We need the last gear of a small gearbox together with the shaft that carries the car's wheel. Distances are from the housing's joint plane, outboard positive.

The housing bores are 5.95 mm across from 7.9 to 10.0, and inboard from −1.05 to −9.3, tapering there from 5.83 to 5.68. The cover's inner face is at 7.9. A loose idler turns on the shaft between −1.0 and 4.9, its bore on the same taper. The driving pinion has 9 teeth (module 0.6, 20°, shift +0.3), spans 4.6 to 7.7 and sits 11.6 mm off axis; the reduction is 10/3. Housing parts come within 9.6 mm of the axis.

Both ends reach 18.5 mm and have the common hobby seat, 5.4 mm across with flats 3.7 apart. The wheel loads its end with 29 N at 24.2 mm and 0.14 N·m when stalled. Greased; 20,000 yearly.

Gear and shaft are one acetal moulding, so no joint between them has to carry the 0.14 N·m. The ratio asks for 30 teeth. The gear is 18.5 mm across and lies from 4.95 to 7.6 mm. A low collar on its outer face leaves 0.2 mm of end play under the cover.

The journal is 5.8 mm, 0.15 mm under its bores. Inboard of the gear it tapers by 0.55° a side, as the idler and housing do, so that it draws from the mould. Each seat is straight for its first 2.9 mm and then has the same draft.

The weakest place is where the outboard flats begin, at 10.2 mm. The load acts 14 mm further out, so 29 × 14 / 10.2 mm³ = 40 MPa, against a yield of about 65. Core pins from both ends leave a hole of 1.8 mm or less, which thins the section at little cost in strength.

The model, in FreeCAD:

```python
"""Output shaft."""

import math

import FreeCAD as App
import Part
from FreeCAD import Vector

BOX_HALF = 9.3
BOX_WALL = 1.4
BOX_IN = BOX_HALF - BOX_WALL
SHAFT_D, SHAFT_FLATS, SHAFT_HALF, SHAFT_CORE = 5.4, 3.7, 18.5, 1.8  # TT two-flat wheel shaft
JOURNAL_D, JOURNAL_HALF, SEAT_LAND, FINE_DRAFT = 5.8, 10.2, 2.9, 0.55
LEAD_IN = 0.3
THRUST_GAP, END_PLAY = 0.05, 0.2  # between the gears of a stack, and over its top
MODULE = 0.6
PRESSURE_ANGLE = math.radians(20)
BACKLASH = 0.1
ROOT_ROUND = 0.25
OUTPUT_WHEEL = (30, MODULE, -0.46, 9.27, 8)
IDLER_Z = (-1, 1.2, 4.9)  # back, top of the wheel, top of the pinion
OUTPUT_Z = (IDLER_Z[2] + THRUST_GAP, 7.6, BOX_IN - END_PLAY)  # back, top of the wheel, top of the collar


def polar(r, angle, z):
    return Vector(r * math.cos(angle), r * math.sin(angle), z)


def two_flats(d, flats, z):
    """A circle with flats toward +y and -y."""
    circle = Part.Circle(Vector(0, 0, z), Vector(0, 0, 1), d / 2)
    angle = math.asin(flats / d)
    right = Part.ArcOfCircle(circle, -angle, angle)
    left = Part.ArcOfCircle(circle, math.pi - angle, math.pi + angle)
    top = Part.LineSegment(right.EndPoint, left.StartPoint)
    bottom = Part.LineSegment(left.EndPoint, right.StartPoint)
    return Part.Wire([curve.toShape() for curve in (right, top, left, bottom)])


def cone(d, z0, z1):
    """A boss or core pin, d across at z0, that narrows toward z1."""
    height = abs(z1 - z0)
    end_radius = d / 2 - height * math.tan(math.radians(FINE_DRAFT))
    return Part.makeCone(d / 2, end_radius, height, Vector(0, 0, z0), Vector(0, 0, 1 if z1 > z0 else -1))


def seat_taper(along):
    """By how much the wheel seat has narrowed so far along from its root: a straight land, then draft."""
    return 2 * max(along - SEAT_LAND, 0) * math.tan(math.radians(FINE_DRAFT))


def rod(d, z0, z1):
    return Part.makeCylinder(d / 2, z1 - z0, Vector(0, 0, z0))


def half_tooth(gear, r):
    """Half the angle that a tooth takes up at radius r."""
    teeth, module, shift, *_ = gear
    base = module * teeth / 2 * math.cos(PRESSURE_ANGLE)
    rolled = math.acos(min(base / r, 1))
    thickness = module * (math.pi / 2 + 2 * shift * math.tan(PRESSURE_ANGLE)) - BACKLASH / 2
    return thickness / (module * teeth) + math.tan(PRESSURE_ANGLE) - PRESSURE_ANGLE - math.tan(rolled) + rolled


def gear_outline(gear, z):
    """Involute teeth with fully rounded roots, the first along +x."""
    teeth, module, _, tip, root = gear
    start = max(root + ROOT_ROUND, module * teeth / 2 * math.cos(PRESSURE_ANGLE))
    pitch = 2 * math.pi / teeth

    def flank(middle, side):
        return [polar(r, middle + side * half_tooth(gear, r), z) for r in (start, start + 0.4 * (tip - start), tip)]

    curves = []
    for k in range(teeth):
        rising, falling = flank(k * pitch, -1), flank(k * pitch, 1)
        curves += [
            Part.Arc(*rising),
            Part.LineSegment(rising[-1], falling[-1]),
            Part.Arc(*falling[::-1]),
            Part.Arc(falling[0], polar(root, (k + 0.5) * pitch, z), flank((k + 1) * pitch, -1)[0]),
        ]
    return Part.Face(Part.Wire([curve.toShape() for curve in curves]))


back, face, collar = OUTPUT_Z
shaft = cone(JOURNAL_D, back, -JOURNAL_HALF).fuse(rod(JOURNAL_D, back, JOURNAL_HALF))
for s in (-1, 1):
    sections = [two_flats(SHAFT_D - seat_taper(along), SHAFT_FLATS - seat_taper(along), s * (JOURNAL_HALF + along))
                for along in (0, SEAT_LAND, SHAFT_HALF - JOURNAL_HALF)]
    shaft = shaft.fuse(Part.makeLoft(sections, True, True))
shaft = shaft.removeSplitter()
end_edges = [e for e in shaft.Edges if abs(abs(e.CenterOfMass.z) - SHAFT_HALF) < 1e-3]
shaft = shaft.makeChamfer(LEAD_IN, end_edges)
shaft = shaft.fuse(gear_outline(OUTPUT_WHEEL, back).extrude(Vector(0, 0, face - back)))
shaft = shaft.fuse(rod(JOURNAL_D + 2, face, collar)).removeSplitter()
for s in (-1, 1):
    shaft = shaft.cut(cone(SHAFT_CORE, s * SHAFT_HALF, 0))

result = shaft
Part.show(result)
```
